This is the front upright of a welded ladder frame; two such frames make the tower that holds a rider's shoulder straps.

Heights are from the top of the foot plate it stands on.
- Rear face: 25 mm square rungs, flush with the inner face, at 187, 353, 519, 685 and 851 mm, 20 mm square sloping struts centred at 145 and 216 mm, and a sloping brace that meets it from 978 to 1017 mm
- Front face: a 30 mm square seat rail at 68 mm
- Inner face: a 25 mm square cross tube at 115 mm
- Top: to be closed with a bought push-in plug
- Load when the straps pull: 3.3 kN along the post, and 375 N across it between rungs
- Room air, 120 a year

The neighbours along its height are square tubes welded to flat faces, so a square tube is the natural upright. It is 30 × 30 × 2 mm mild steel, sawn square at both ends to 1048 mm and coated after welding. The 30 mm face matches the seat rail and leaves 5 mm outboard of the 25 mm rungs for a weld.

The length carries the post 31 mm past the brace, which leaves room for that weld and for the plug.

Stress is low. Along the post, 3300 N over about 220 mm² is 15 MPa. Between rungs, 375 N × 83 mm on a section modulus of about 1860 mm³ adds 17 MPa. The wall suits welding and the plug rather than strength.

The model, in CadQuery:

```python
"""Front post, drawn lying along x: x = 0 is its lower end, on the foot plate, and x is the height above it."""

import cadquery as cq

POST = 30
WALL = 2
RADIUS = 3
LENGTH = 1048

outside = cq.Workplane("YZ").rect(POST, POST).extrude(LENGTH).edges("|X").fillet(RADIUS)
inside = (
    cq.Workplane("YZ")
    .rect(POST - 2 * WALL, POST - 2 * WALL)
    .extrude(LENGTH)
    .edges("|X")
    .fillet(RADIUS - WALL)
)

result = outside.cut(inside)
```
